This small pinion sits on a gear motor and turns a camera head by rolling round a fixed gear. Count from the fixed gear's rear face toward the motor.

The fixed gear is brass, has 48 teeth of module 0.9, and is 3.5 mm wide; the shafts are 28.8 mm apart. A clutch plate of 36 mm diameter lies on it from 3.5 to 5.5 mm. The motor's mounting plate begins at 11 mm; the heads of the motor's two M2 screws, 4 mm in diameter and centred 5.5 mm from the shaft's axis, stand out of it to 9.4 mm. The motor shaft is 3 mm thick and ends at 2 mm; its flat, which leaves 2.5 mm of thickness, runs from there to 11 mm.

The motor gives 0.25 N m at 15 rpm, and a clutch limits the pinion's torque to 0.37 N m. The pinion must come off for a motor change. The gears run greased in a dry housing. Yearly number: 150.

Module and centres fix 16 teeth. Each of them meets the mate three times per turn of the head, so the pinion gets the harder metal: stainless 303, which cuts freely, is turned from bar and hobbed.

The teeth are 5 mm wide against the gear's 3.5, with their rear faces level, so the pinion may sit up to 1.5 mm too far from the motor without narrowing the contact. At 0.37 N m they carry 0.37 / 0.0072 = 51 N, about 55 MPa at the root over the 3.5 mm in mesh. Their tips pass the clutch plate with 28.8 − 8.1 − 18 = 2.7 mm to spare.

A hub of 9 mm diameter and 4 mm length faces the motor and ends 2 mm short of its plate, but only 9.4 − 9 = 0.4 mm short of the motor's screw heads, which reach in to 3.5 mm from the axis and so lie behind the hub's rim. The pinion is therefore set level with the gear or farther from the motor, never nearer. An M2 set screw in it bears on the shaft's flat and lets the pinion come off. The hub's 3 mm wall gives that screw its thread.

CAD program (build123d, mm):

```python
"""Roll pinion."""

import math
from collections import namedtuple
from build123d import *

X = Vector(1, 0, 0)
Z = Vector(0, 0, 1)
CUT = Mode.SUBTRACT
SIGNS = (1, -1)
Motor = namedtuple("Motor", "d gearbox can encoder shaft flat shaft_l flat_l boss boss_h circle holes screw deep")
ROLL_MOTOR = Motor(16, 21, 23, 8, 3, 2.5, 12, 9, 6, 1, 11, 2, 2, 3.5)
ROLL_MODULE = 0.9
ROLL_PINION_TEETH = 16
FINE_BACKLASH = 0.06
ROLL_PINION_W, ROLL_HUB_D, ROLL_HUB_L = 5, 9, 4


def stand(origin, z_dir, x_dir=None):
    """A place at origin whose Z points along z_dir."""
    return Location(Plane(origin, x_dir=x_dir, z_dir=z_dir))


def on(outward, points):
    """Places for holes that open toward outward."""
    return Locations(*[stand(p, outward) for p in points])


def polar(radius, angle):
    return radius * math.cos(math.radians(angle)), radius * math.sin(math.radians(angle))


def half_section(points):
    """The face that is revolved about Z: corners (diameter, z), or (diameter, z, chamfer)."""
    spots, outline = [Vector(p[0] / 2, 0, p[1]) for p in points], []
    for k, (p, here) in enumerate(zip(points, spots)):
        near = spots[k - 1], spots[(k + 1) % len(spots)]
        outline += [here + (q - here).normalized() * p[2] for q in near] if len(p) > 2 and p[2] else [here]
    return Face(Wire.make_polygon(outline))


def hole(*steps):
    """Takes a round hole out at the current places: corners (diameter, depth) from the mouth inward."""
    outline = [(0, -steps[0][1]), *[(d, -deep) for d, deep in steps]] + ([(0, -steps[-1][1])] if steps[-1][0] else [])
    add(Solid.revolve(half_section(outline), 360, Axis.Z), mode=CUT)


def through(d, depth):
    hole((d, 0), (d, depth))


def tooth_flank(module, teeth, backlash):
    """(radius, half the tooth's angle) from the root to the tip of a 20 degree involute."""
    involute = lambda a: math.tan(a) - a
    pitch = module * teeth / 2
    base, root, tip = pitch * math.cos(math.radians(20)), pitch - 1.25 * module, pitch + module
    half = lambda r: (math.pi * module / 2 - backlash) / (2 * pitch) + involute(math.radians(20)) - involute(math.acos(min(base / r, 1)))
    start = max(base, root)
    radii = [root] * (base > root) + [start + (tip - start) * f for f in (0, 0.15, 0.4, 0.7, 1)]
    return [(r, math.degrees(half(r))) for r in radii]


def gear_outline(module, teeth, backlash, z=0):
    """A spur gear's section, with a tooth on +X."""
    flank, step, edges = tooth_flank(module, teeth, backlash), 360 / teeth, []
    at = lambda r, a: Vector(*polar(r, a), z)
    for k in range(teeth):
        for s in SIGNS:
            spots = [at(r, k * step + s * a) for r, a in flank]
            edges += [Edge.make_spline(spots[-5:])] + [Edge.make_line(*spots[:2])] * (len(spots) > 5)
        (root, foot), (tip, land) = flank[0], flank[-1]
        edges.append(Edge.make_three_point_arc(at(tip, k * step - land), at(tip, k * step), at(tip, k * step + land)))
        edges.append(Edge.make_three_point_arc(at(root, k * step + foot), at(root, (k + 0.5) * step), at(root, (k + 1) * step - foot)))
    return Face(Wire(edges))


def spur_teeth(module, teeth, backlash, z_from, z_to):
    extrude(gear_outline(module, teeth, backlash, z_from), z_to - z_from, dir=Z)


end, bore = ROLL_PINION_W + ROLL_HUB_L, ROLL_MOTOR.shaft + 0.02
with BuildPart() as pinion:
    spur_teeth(ROLL_MODULE, ROLL_PINION_TEETH, FINE_BACKLASH, 0, ROLL_PINION_W)
    revolve(half_section([(0, ROLL_PINION_W), (ROLL_HUB_D, ROLL_PINION_W), (ROLL_HUB_D, end, 0.2), (0, end)]), Axis.Z)
    with on(Z, [(0, 0, end)]):
        hole((3.6, 0), (bore, 0.3), (bore, end))
    with on(X, [(ROLL_HUB_D / 2, 0, end - ROLL_HUB_L / 2)]):
        through(2, ROLL_HUB_D / 2)

result = pinion.part
```
